A gear rack hangs under the flange of a long welded beam, and a pinion runs along beneath it. The weld leaves the flange slightly wavy, so the gap between flange and rack has to be filled at every fixing screw.

- Rack: 30 mm wide, flat back, held by M8 screws 600 mm apart, with one gap of 900 mm at mid-length.
- Gap: 2 mm nominal. The fitter picks the thickness at each screw to set the tooth mesh.
- The pinion pushes the rack up against the flange with about 640 N at worst.
- The fitted thickness must not change through rust, paint or settling.
- It must not turn out of line and stick out beside the rack.
- Wood dust, indoors.
- 20 a machine, 1,200 a year.

The thickness is the function here, so I choose stainless 304 sheet: it stays bare, with no paint to creep and no rust to grow. Nominal thickness is 2 mm, and the same outline is cut from other gauges for the fitter to choose from.

Each shim is 30 mm wide, the rack's own width, and 60 mm long, with a 9 mm hole in the middle for the M8 screw. The length lies along the rack, so a shim that has swung round shows at once. It also spreads the load: the tightened screw clamps it with some 15 kN, and with the pinion's 640 N that makes about 9 MPa on some 1,730 mm², far too little for steel to settle.

Laser cutting makes 1,200 a year from small sheets without a tool, and a change of thickness needs only another sheet. The corners are rounded to 3 mm for the fitter's fingers.

The part in CadQuery (millimetres):

```python
"""Rack shim. Sets the mesh of the rack at each screw."""

import cadquery as cq

CLEARANCE = {4: 4.5, 5: 5.5, 6: 6.6, 8: 9, 10: 11, 12: 13.5, 16: 17.5, 20: 22}  # ISO 273 medium
SHIM = 2  # nominal; each is chosen on assembly to take up a weldment's tolerance
RACK = 30

result = (
    cq.Workplane("XY")
    .box(60, RACK, SHIM, centered=(True, True, False))
    .edges("|Z")
    .fillet(3)
    .faces(">Z")
    .workplane(origin=(0, 0, SHIM))
    .hole(CLEARANCE[8])
)
```
